Design the axle of a padded shin roller that is held at one end only. Measured from the held end, two steel links, each 8 thick with a reamed 25 mm hole, stand at 0 to 8 and 68 to 76, with a 35 mm sleeve between them that has a 6 mm cross hole at 22. A clamping collar of bore 25 sits at 174 to 192. The roller runs from 194 to 678 on plastic bushes of nominal bore 25, which close in by a few tenths when pressed into its core. An end cap at 680 keeps it on with an M8 countersunk screw. Users push with up to 920 N at the roller's middle, 436 from the held end, about a million times a year, and someone of 150 kg may step on it. 300 a year; sweat and disinfectant.

Bending at the inner link decides the material. The push acts 360 mm beyond that link's face, and 920 N x 360 mm on a 25 mm bar gives 217 MPa. A user who steps on the roller's middle brings 1500 N and 354 MPa, which is just above the 345 MPa at which S355 yields in this thickness. On the roller's free end, 602 mm beyond the link's face, the same 1500 N bring 592 MPa. I use 42CrMo4, bought quenched and tempered, which yields at about 750 MPa in this thickness and so holds there too.

The bar is sawn to 680, turned, drilled and ground. The first 192 mm are 24.95 in diameter, a close sliding fit in the reamed links and the collar. From there on it is 24.6, so that the roller still turns freely once its bushes have closed in.

Nothing is welded to the axle, because a weld at the inner link would start fatigue cracks at the highest stress. A 6 mm cross hole at 22 takes a pin instead, close to the unloaded end, where only about a quarter of the bending is left. The far end has an M8 thread, 18 deep, for the cap's screw, and both ends have 1 mm chamfers.

42CrMo4 rusts in sweat and disinfectant, so the open stretch between the inner link and the collar, from 76 to 174, and the face of the held end are painted black. The rest stays free of paint, because the links and the collar leave only 0.05 mm on the diameter and the roller's bushes little more, and is greased at assembly, all but the M8 thread. That stays clean, because the cap's screw goes in with medium thread-locking compound, which does not hold on grease.

CAD program (OpenSCAD, mm):

```openscad
// Axle.

$fn = 96;

FLANGE = 8;
PITCH = [[5, 0.8], [6, 1], [8, 1.25], [10, 1.5], [12, 1.75]];
ARM_X = -398;
LINK_GAP = 60;
AXLE_GROUND = 24.95;
ROLLER_SEAT = 24.6;  // the axle under the roller, whose bushes close in the core's raw bore
AXLE_PIN = 6;        // the axle is not welded: it lies in the reamed links, and is pinned near its unloaded end
AXLE_PIN_AT = 22;
ROLLER_HALF = 242;
CAP_THREAD = 18;
AXLE_X = [ARM_X - LINK_GAP / 2 - FLANGE, ROLLER_HALF + 2];
AXLE_STEP = -AXLE_X[1] - AXLE_X[0];  // from the link end to the roller's seat
AXLE_LENGTH = AXLE_X[1] - AXLE_X[0];
CHAMFER = 1;
eps = 0.01;

// A blind thread down from z = 0, with its core hole three pitches deeper.
module tapped(d, depth) {
    pitch = lookup(d, PITCH);
    core_depth = depth + 3 * pitch;

    translate([0, 0, -depth])
        cylinder(d = d, h = depth + eps);
    translate([0, 0, -core_depth])
        cylinder(d = d - pitch, h = core_depth + eps);
}

module shaft() {
    rotate_extrude()
        polygon([
            [0, 0],
            [AXLE_GROUND / 2 - CHAMFER, 0],
            [AXLE_GROUND / 2, CHAMFER],
            [AXLE_GROUND / 2, AXLE_STEP],
            [ROLLER_SEAT / 2, AXLE_STEP],
            [ROLLER_SEAT / 2, AXLE_LENGTH - CHAMFER],
            [ROLLER_SEAT / 2 - CHAMFER, AXLE_LENGTH],
            [0, AXLE_LENGTH],
        ]);
}

module pin_hole() {
    translate([0, 0, AXLE_PIN_AT])
        rotate([0, 90, 0])
            cylinder(d = AXLE_PIN, h = 2 * AXLE_GROUND, center = true);
}

module axle() {
    difference() {
        shaft();
        pin_hole();
        translate([0, 0, AXLE_LENGTH])
            tapped(8, CAP_THREAD);
    }
}

axle();
```
